- 120,000 a year.
- A feeler at the corner of a window cleaning robot: it slides on wet glass and drops where the pane ends. It must climb back onto the edge.
- Datum: its tip when fully out, z 0, on its axis. The glass then lies at z 4.9.
- It moves 5.5 up into a sleeve, round, 15.9 at its narrowest, from z 5.2 to a stop face at z 14.
- Above that a square hole, 4.4 at its narrowest, leads to z 21.2, then one of 4.15 to z 23.
- A spring, 8 outside, of 0.4 wire, pushes it out from z 14 with 0.45 to 1.15 N; it is 9.5 long when the foot is out.
- A sensor flag sits on top, its underside at z 23, with a socket 3.85 square and 1 deep and a 2.2 screw. It must not turn: its arm reaches 17.5 from the axis into a sensor's slot, with 1.8 free on either side.

Sliding on glass and in a sleeve calls for acetal, and 120,000 a year for injection moulding.

The dome is a 5.9 mm tip radius that runs into a 50° cone, up to a rim 15.4 mm across at z 5.9. Fully dropped, its rim is 1 mm above the glass, so a returning edge meets the cone. At 50° the foot climbs back until friction on glass and sleeve passes 0.36, and acetal can reach 0.3. A plain 8.5 mm radius with its rim level with the glass would meet the edge at 65°, or with the upright skirt if the glass lay any higher, and at 65° the foot locks from a friction of 0.22. The skirt ends at z 8.5 and meets the sleeve's stop after 5.5 mm.

A square stem keeps the flag from turning. It starts at 4.15 mm and tapers by only 0.25° a side, to 3.96 mm; its top 1.2 mm is stepped down to 3.8 mm, where it enters the flag's socket and takes the screw in a 7 mm deep pilot. That leaves 4° either way in the 4.15 mm hole and 1.2° in the socket, together 1.6 mm at the end of the flag's arm, where 1.8 mm is free. A taper of 0.6° a side from 4.2 mm would leave 9° in the hole alone, which swings the arm 2.8 mm. Ribs round the stem seat the spring at z 4.5 without a thick floor that would sink.

The mould parts where dome meets skirt, 1 mm above the glass, so no flash touches it. The gate is on a flat sunk 0.5 mm into the skirt, so its stub clears the sleeve. The flat also cuts the cone, but only from z 5.3 up, clear of the glass; with the rim level with the glass it would cut the dome from z 4 up, and an edge that returns square to it would meet an upright wall.

CAD program (build123d, mm):

```python
"""Foot."""

import math
from build123d import *

CUT = Mode.SUBTRACT
DRAFT = 1
STEM_DRAFT = 0.25  # more would let the flag turn too far
LEAD_IN = 0.4
SMALL_PILOT_D = 1.75
WIDTH = 212
PAD_Z = 3.9
PLATE_TRAVEL = 2
TREAD_Z = PAD_Z + PLATE_TRAVEL / 2  # the height of the glass over the tip of the fully dropped foot
FOOT_D = 15.4
DOME_H = TREAD_Z + 1  # the rim stands above the glass, so that a returning edge meets the cone
CONE_SLOPE = 50  # climbs back up to a friction of 0.36 on glass and sleeve
FOOT_TRAVEL = 5.5
GATE_FLAT = FOOT_D / 2 - 0.5  # on the +x side, which faces the robot's middle; sunk so that the gate's vestige clears the sleeve
COLLAR_Z = 14
STEM_W = 4.15
STEM_TIP_W = 3.8  # in the flag's socket
STEM_TIP_L = 1.2
STEM_TOP = 24
FOOT_SEAT_Z = 4.5


def disc(diameter, *places):
    with BuildSketch() as sketch:
        with Locations(*places or [(0, 0)]):
            Circle(diameter / 2)
    return sketch.sketch


def oblong(length, width, radius=0, *places):
    with BuildSketch() as sketch:
        with Locations(*places or [(0, 0)]):
            RectangleRounded(length, width, radius) if radius else Rectangle(length, width)
    return sketch.sketch


def straight(sketch, start, end, mode=Mode.ADD, on=Plane.XY):
    """Extrudes a sketch between two levels over a plane."""
    extrude(on.offset(start) * sketch, end - start, dir=on.z_dir, mode=mode)


def edges_at(shape, level, axis=Axis.Z):
    return shape.edges().filter_by_position(axis, level - 0.01, level + 0.01)


def drafted(sketch, start, end, mode=Mode.ADD, on=Plane.XY, draft=DRAFT, root=0, tip=0):
    """The same, narrowing by the draft from start to end. root: a fillet to the face that it stands on; tip: a radius round its end."""
    with BuildPart() as prism:
        extrude(sketch, abs(end - start), taper=draft)
        if tip:
            fillet(edges_at(prism, abs(end - start)), tip)
        if root:
            ground = extrude(oblong(2 * WIDTH, 2 * WIDTH), -1)
            fillet([edge for edge in edges_at(prism, 0) if edge.length < WIDTH], root)
            add(ground, mode=CUT)
        if end < start:
            mirror(about=Plane.XY, mode=Mode.REPLACE)
    add(on.offset(start) * prism.part, mode=mode)


def turned(profile, mode=Mode.ADD, places=((0, 0),), on=Plane.XY):
    """Revolves a profile of (radius, level) points at each place."""
    with BuildPart() as body:
        with BuildSketch(Plane.XZ):
            Polygon(*profile, align=None)
        revolve(axis=Axis.Z)
    add([on * (Pos(place) * body.part) for place in places], mode=mode)


def bore(diameter, mouth, end, places=((0, 0),), on=Plane.XY, lead=LEAD_IN):
    """Holes with a lead-in chamfer at the mouth."""
    radius, way = diameter / 2, math.copysign(lead, end - mouth)
    turned([(0, mouth), (radius + lead, mouth), (radius, mouth + way), (radius, end), (0, end)], CUT, places, on)


def stem_section(width):
    with BuildSketch() as sketch:
        Rectangle(width, width)
        chamfer(sketch.vertices(), 0.7)
    return sketch.sketch


radius, wall, skirt_top = FOOT_D / 2, 1.4, COLLAR_Z - FOOT_TRAVEL
slope = math.radians(CONE_SLOPE)
tip_r = (radius * math.tan(slope) - DOME_H) / (1 / math.cos(slope) - 1)  # runs smoothly into the cone
bend = lambda r: (r * math.sin(slope), tip_r - r * math.cos(slope))  # where tip and cone meet, outside or inside
with BuildPart() as foot:
    with BuildSketch(Plane.XZ):
        with BuildLine():
            RadiusArc((0, 0), bend(tip_r), -tip_r)
            Polyline(bend(tip_r), (radius, DOME_H), (radius - 0.1, skirt_top), (radius - wall + 0.1, skirt_top), (radius - wall, DOME_H + 0.5),
                     bend(tip_r - wall))
            RadiusArc(bend(tip_r - wall), (0, wall), tip_r - wall)
            Line((0, wall), (0, 0))
        make_face()
    revolve(axis=Axis.Z)
    # A flat for the gate, with the wall kept even behind it
    drafted(disc(FOOT_D - wall) & oblong(FOOT_D, FOOT_D, 0, (GATE_FLAT - wall + radius, 0)), DOME_H - 0.5, skirt_top)
    with BuildSketch(Plane.XZ):
        Polygon((GATE_FLAT - 0.1, 0), (GATE_FLAT, DOME_H), (GATE_FLAT - 0.1, skirt_top), (radius + 1, skirt_top), (radius + 1, 0), align=None)
    extrude(amount=radius, both=True, mode=CUT)
    # Square stem, and four ribs that seat the spring
    for span, bottom in ((6.6, 1.2), (9.6, 2.7)):
        straight(oblong(span, 1) + oblong(1, span), bottom, FOOT_SEAT_Z)
    drafted(stem_section(STEM_W), 1, STEM_TOP - STEM_TIP_L, draft=STEM_DRAFT)
    straight(stem_section(STEM_TIP_W), STEM_TOP - STEM_TIP_L, STEM_TOP)
    bore(SMALL_PILOT_D, STEM_TOP, STEM_TOP - 7, lead=0.2)

result = foot.part
```
